- Closes the open back of a small lamp on a drone arm against rain and wash water, and seals the lead where it leaves.
- Datum: the middle of the lamp's mouth, which is screwed flat against a cast wall.
- Mouth: 21.8 mm wide and 19.8 mm high inside, with corners of 1.4 mm.
- A circuit board slides into the lamp from this side. Its edge stops 1.7 mm inside the mouth and must not slide back.
- The wall is 3 mm thick, with a 9 mm hole centred 4.5 mm above the datum. There is free room behind it.
- One round lead, 2.5 mm across, passes the hole.
- 3,000 a year; air up to 45 °C plus the lamp's own heat.

One silicone moulding does all three jobs: it corks the lamp, holds the board and lines the lead's hole. The plug measures 22.6 x 20.6 mm, so it is squeezed by 0.4 mm on every side. It is 1.7 mm thick, which fills the space between board and wall, so the board can't move back and the lamp still lies flat.

A round boss, 9.3 mm across, fills the 9 mm hole and stands 0.5 mm past the wall. The lead's hole is 2.2 mm, which grips the 2.5 mm lead. Both leading edges have 0.5 mm chamfers to start them into their openings. The part is compression moulded and parted at the face that lies on the wall, so no flash line crosses the plug's sealing edge.

The part in build123d (millimetres):

```python
"""Light seal. Corks the lamp, keeps the board from sliding back, and lines the lead's hole in the wall.
The origin lies on the wall's face, 18.5 mm above the middle of the lamp's mouth; +y points into the wall, and z up."""

from math import radians, tan
from build123d import *

DRAFT = 1.5
FRONT_WALL = 3
LIGHT_HOLE_Z = -14
LIGHT_HOLE_D = 9
LAMP_D = 2.5
SQUEEZE = 0.4
LEAD_GRIP = 0.3
LENS_W = 25
LENS_Z = -18.5
LENS_H = 23
LENS_WALL = 1.6
LAMP_SEAL_T = 1.7


def lean(height, angle=DRAFT):
    return height * tan(radians(angle))


def peg(d, start, way, length, angle=DRAFT):
    """A drafted round boss or core pin, d across at its start."""
    r = d / 2
    return Solid.make_cone(r, r - lean(length, angle), length, Plane(start, z_dir=way)) if angle else Solid.make_cylinder(r, length, Plane(start, z_dir=way))


with BuildPart() as seal:
    with BuildSketch(Plane.XZ):
        with Locations((0, LENS_Z)):
            RectangleRounded(LENS_W - 2 * (LENS_WALL - SQUEEZE), LENS_H - 2 * (LENS_WALL - SQUEEZE), 1.4 + SQUEEZE)
    extrude(amount=LAMP_SEAL_T)
    chamfer(seal.edges().group_by(Axis.Y)[0], 0.5)
    add(peg(LIGHT_HOLE_D + LEAD_GRIP, (0, 0, LIGHT_HOLE_Z), (0, 1, 0), FRONT_WALL + 0.5, 0))
    chamfer(seal.edges().group_by(Axis.Y)[-1], 0.5)
    add(peg(LAMP_D - LEAD_GRIP, (0, -LAMP_SEAL_T, LIGHT_HOLE_Z), (0, 1, 0), 10, 0), mode=Mode.SUBTRACT)

result = seal.part
```
